- Holds the cutting motor of a robotic mower, hangs on two links, and rests on a cam that sets the cutting height.
- Datum: motor axis, at the motor's lower face; x forward, z up.
- Motor: 52 mm thick, 60 mm long, 0.57 kg, shaft down; pilot 22 × 3 mm, four M4 holes on a 40 mm circle. Its 4.5 mm cable leaves the top and runs forward at z 77.5.
- Links: 44 mm wide, nylon, on 6 mm pins along y at x 38, z 32 and z 71.
- Cam: a ring wall with radii 15.5 and 18.7 mm, its axis at x −58. At the middle setting its edge supports the deck at z 66, on the side toward the motor. The deck must be free to rise off it.
- The chassis roof, at z 110 in that setting, must end the deck's rise after 28 mm. Side walls at y ±36, closing in to ±34.7 at the roof.
- A flat shield is clamped under it by the motor's screws. It has two 4 mm drain holes, at x 0, y ±26.
- Torque 0.4 N m. Rain and clippings get in; 30,000 a year.

Motor, links and cam all meet here, so one moulding should carry all three faces. I choose glass-filled polypropylene, since it takes up hardly any water, so the pins' spacing and the motor's seat keep their size.

The body is a cup with 2.8 mm walls and a 3 mm floor. Its bore starts at 53.6 mm and widens upward with the draft, so the motor drops in from above. The rim ends at z 82, exactly 28 mm under the roof, and stops the deck there. A notch 7 mm deep in the rim keeps the cable from being pinched.

Two cheeks reach forward to the link pins. They thicken toward the rim, and still leave the upper link 0.4 mm a side.

At the back a finger 4 mm wide, with a rounded underside, crosses the cam's wall and only lies on it. Since the cup is open to rain, two 3.4 mm holes at the motor's edge drain it; they cut into the wall's foot, so the motor can't close them.

The part in CadQuery (millimetres):

```python
"""Motor cup. The part's x and y start at the motor's axis, but its heights at the lawn: the motor's lower face, z 0 in the brief, is at z 64 here.
DISC_X (the motor's axis), LINK_X and CAM_X are measured from the mower's front axle."""

import math
import cadquery as cq

WALL = 2.8
WELL_Z = 174
DISC_X = -174
FLOAT = 28
CUTTER_Z = 64
CUTTER_D = 52
CUTTER_PCD = 40
CUP_TOP_Z = WELL_Z - FLOAT  # the cup's rim ends the float at the well's roof, and the cable lies free in its notch
LINK_X = -56
LINK_L = 80
LINK_Z = (96, 135)
LINK_W = 44
PIN_D = 6
PIN_SEAT_D = PIN_D + 0.05
CUTTER_LEAD_Z = 141.5
CAM_X = -232
FINGER_Z = 130


def slope(degrees):
    return math.tan(math.radians(degrees))


CUP_PIN_X = LINK_X - LINK_L - DISC_X
CUP_DRAINS = [(0, CUTTER_D / 2), (0, -CUTTER_D / 2)]
CUP_DRAIN_D = 3.4


def along(corners, r, x0, x1):
    """A front view (y, z) drawn out along X, with its lower corners rounded."""
    return (
        cq.Workplane("YZ", origin=(x0, 0, 0))
        .polyline(corners)
        .close()
        .extrude(x1 - x0)
        .edges("|X")
        .edges("<Z")
        .fillet(r)
    )


def post(x, y, root, tip, d, draft):
    """A round boss or core pin along Z that measures d at its tip."""
    height = abs(tip - root)
    return cq.Solid.makeCone(
        d / 2 + height * slope(draft), d / 2, height, cq.Vector(x, y, root), cq.Vector(0, 0, tip - root)
    )


def cup_body(wall=0):
    return post(0, 0, CUP_TOP_Z + wall, CUTTER_Z - 3 + wall * 3 / WALL, CUTTER_D + 7.2 - 2 * wall, 1.2)


def cup_notch():
    z = CUTTER_LEAD_Z - 2.6
    return along([(-2.6, z), (2.6, z), (3, CUP_TOP_Z + 1), (-3, CUP_TOP_Z + 1)], 2, 20, 40)


a, reach = LINK_W / 2 + 1, CAM_X - DISC_X + 10

# cheeks for the link pins, thicker toward the rim
cheek = (
    cq.Workplane("XZ")
    .polyline([(15, 75), (CUP_PIN_X + 7, LINK_Z[0] - 8), (CUP_PIN_X + 7.8, CUP_TOP_Z), (15, CUP_TOP_Z)])
    .close()
    .extrude(40, both=True)
    .edges(cq.selectors.NearestToPointSelector((CUP_PIN_X + 7, 0, LINK_Z[0] - 8)))
    .fillet(6)
)
flare = 2 * (CUP_TOP_Z - 75) * slope(0.5)
cheeks = (
    cq.Workplane("XY", origin=(37, a + 2.3 / 2, 75))
    .rect(46.1, 2.4)
    .workplane(offset=CUP_TOP_Z - 75)
    .rect(46.1 + flare, 2.4 + flare)
    .loft(ruled=True)
    .intersect(cheek)
    .mirror("XZ", union=True)
)

# finger with a drafted end
finger_side = (
    cq.Workplane("XZ")
    .polyline([(reach, CUP_TOP_Z), (reach + (CUP_TOP_Z - 120) * slope(1), 120), (0, 120), (0, CUP_TOP_Z)])
    .close()
    .extrude(9, both=True)
)
finger = along(
    [(-2, FINGER_Z), (2, FINGER_Z), (2.2, CUP_TOP_Z), (-2.2, CUP_TOP_Z)], 1.95, reach, -28
).intersect(finger_side)

# motor's boss and screws, and the link pins
floor = cq.Workplane("XY", origin=(0, 0, CUTTER_Z - 4))
boss_hole = floor.circle(22.1 / 2).extrude(5)
screw_holes = floor.polarArray(CUTTER_PCD / 2, 45, 360, 4).circle(4.4 / 2).extrude(5)
pin_seats = (
    cq.Workplane("XZ")
    .pushPoints([(CUP_PIN_X, z) for z in LINK_Z])
    .circle(PIN_SEAT_D / 2)
    .extrude(30, both=True)
)

cup = (
    cq.Workplane(obj=cup_body())
    .union(cheeks)
    .union(finger)
    .cut(cq.Workplane(obj=cup_body(WALL)))
    .cut(boss_hole)
    .cut(screw_holes)
    .cut(pin_seats)
    .cut(cup_notch())
)

# The drains rise into the wall's foot, so that the motor's face leaves them open.
for x, y in CUP_DRAINS:
    cup = cup.cut(cq.Workplane(obj=post(x, y, CUTTER_Z - 4, CUTTER_Z + 2, CUP_DRAIN_D, 3)))

result = cup
```
